- Task: one of two parallel tines in the driven jaw of a demolition grapple. It takes half of a cylinder's push and passes it to the jaw.
- Datum: the jaw's pivot axis, with x toward the tip and z up.
- Hub through the tine at the datum: 76 outside diameter, with an 80 shoulder against the inner face.
- Cylinder pin, 39.9, at (14.6, 104). It brings 42.5 kN.
- A collar round that pin, 51.9 outside and 27 long, is welded to the outer face and must stand 24 proud of it.
- Cross tubes to the other tine, 120 long in a gap of 115: 55 outside at (164, −114) and 44 at (317, −197).
- Tip radius centred at (377, −417); up to 16 kN there, square to the line from the pivot.
- Scraped by rubble; must hold timber and pipe.
- Yearly need: 150.

With only two tines in the jaw, each may have to take the full 16 kN, so the plate is 25 thick. Wear steel of 450 HB resists the scraping. Near the root the plate is 116 deep and sees 16,000 × 408 / (25 × 116² / 6) = 116 MPa.

The outline is laser cut in one piece with the horn for the cylinder pin, so the push needn't pass through a weld on its way to the tip. Four teeth line the gripping edge, between gullets of 10 mm radius.

The hub's hole is 76.4: it slides over the hub and stops at the shoulder. Pockets 2.5 deep in the inner face hold the tubes for welding.

The pin's hole is bored to 40 after welding, in line with the other tine's. A 52 mm seat, 3 deep, is milled in the outer face at the same time and centres the collar. The remaining 22 of plate bears 42,500 / (22 × 40) = 48 MPa.

CAD program (FreeCAD, mm):

```python
"""Far narrow tine. The narrow tine's mirror image, with a seat for the pin collar.

The pivot axis, the brief's datum, is at x = 98, y = 422 here. The brief's z is y here; the outer face lies at z = 0 and the inner at z = 25.
"""

import FreeCAD as App
import Part
from FreeCAD import Vector
from math import asin, atan2, cos, degrees, dist, radians, sin


def polar(centre, radius, angle):
    return (centre[0] + radius * cos(radians(angle)), centre[1] + radius * sin(radians(angle)))


def heading(a, b):
    return degrees(atan2(b[1] - a[1], b[0] - a[0]))


NARROW_PIVOT = (98, 422)
HORN, HORN_ANGLE = 105, 82  # the cylinder's lever on the narrow jaw
ROD_PIN = polar(NARROW_PIVOT, HORN, HORN_ANGLE)
BORE = 40
SPIGOT_D = 52
HUB_D = 76
COLLAR_SUNK = 3
NARROW_T = 25
TOOTH_R, GULLET_R = 3, -10
NARROW_ARCS = [(*NARROW_PIVOT, 50), (172, 337, 50),
               (188, 265, GULLET_R), (204, 261, TOOTH_R), (220, 248, GULLET_R),
               (283, 221, GULLET_R), (299, 218, TOOTH_R), (314, 208, GULLET_R), (306, 114, -100),
               (376, 174, GULLET_R), (390, 168, TOOTH_R), (400, 154, GULLET_R), (357, 82, -90),
               (436, 99, GULLET_R), (446, 88, TOOTH_R), (451, 69, GULLET_R),
               (475, 5, 5), (272, 103, 230), (245, 423, -40), (*ROD_PIN, 44)]
POCKET = 2.5  # the cross tubes stand in pockets in the tines
LARGE_TUBE, MIDDLE_TUBE = 55, 44  # outside
NARROW_TUBES_AT = [(262, 308), (415, 225)]
WELD_PLAY = 0.4
NARROW_POCKETS = [(at, d + WELD_PLAY) for at, d in zip(NARROW_TUBES_AT, (LARGE_TUBE, MIDDLE_TUBE))]


def contour(arcs):
    """A face bounded by the arcs and the tangents between them."""
    pairs = list(zip(arcs, arcs[1:] + arcs[:1]))
    ways = [heading(a, b) - degrees(asin((b[2] - a[2]) / dist(a[:2], b[:2]))) for a, b in pairs]
    edges = []
    for (a, b), before, way in zip(pairs, ways[-1:] + ways, ways):
        turn = (way - before) % 360 if a[2] > 0 else -((before - way) % 360)
        start, middle, end = (Vector(*polar(a, a[2], before + turn * f - 90), 0) for f in (0, 0.5, 1))
        edges.append(Part.Arc(start, middle, end).toShape())
        edges.append(Part.LineSegment(end, Vector(*polar(b, b[2], way - 90), 0)).toShape())
    return Part.Face(Part.Wire(edges))


def profile(arcs, thickness, *holes):
    """A plate as it is cut, with its holes as (place, diameter)."""
    plate = contour(arcs).extrude(Vector(0, 0, thickness))
    for at, d in holes:
        plate = plate.cut(Part.makeCylinder(d / 2, thickness + 2, Vector(*at, -1)))
    return plate


def sink(part, pockets, z, way, depth=POCKET):
    """Round pockets with a lead-in, in the face at z that looks up (way 1) or down (-1)."""
    lead = 0.5
    up = Vector(0, 0, way)
    for at, d in pockets:
        mouth = Vector(*at, z)
        pocket = Part.makeCylinder(d / 2, depth - lead, mouth - up * depth, up)
        pocket = pocket.fuse(Part.makeCone(d / 2, d / 2 + lead, lead, mouth - up * lead, up))
        part = part.cut(pocket)
    return part


def narrow_blank():
    return profile(NARROW_ARCS, NARROW_T, (NARROW_PIVOT, HUB_D + WELD_PLAY), (ROD_PIN, BORE))


part = sink(narrow_blank(), NARROW_POCKETS, NARROW_T, 1)
part = sink(part, [(ROD_PIN, SPIGOT_D)], 0, -1, COLLAR_SUNK)

result = part.removeSplitter()
Part.show(result)
```
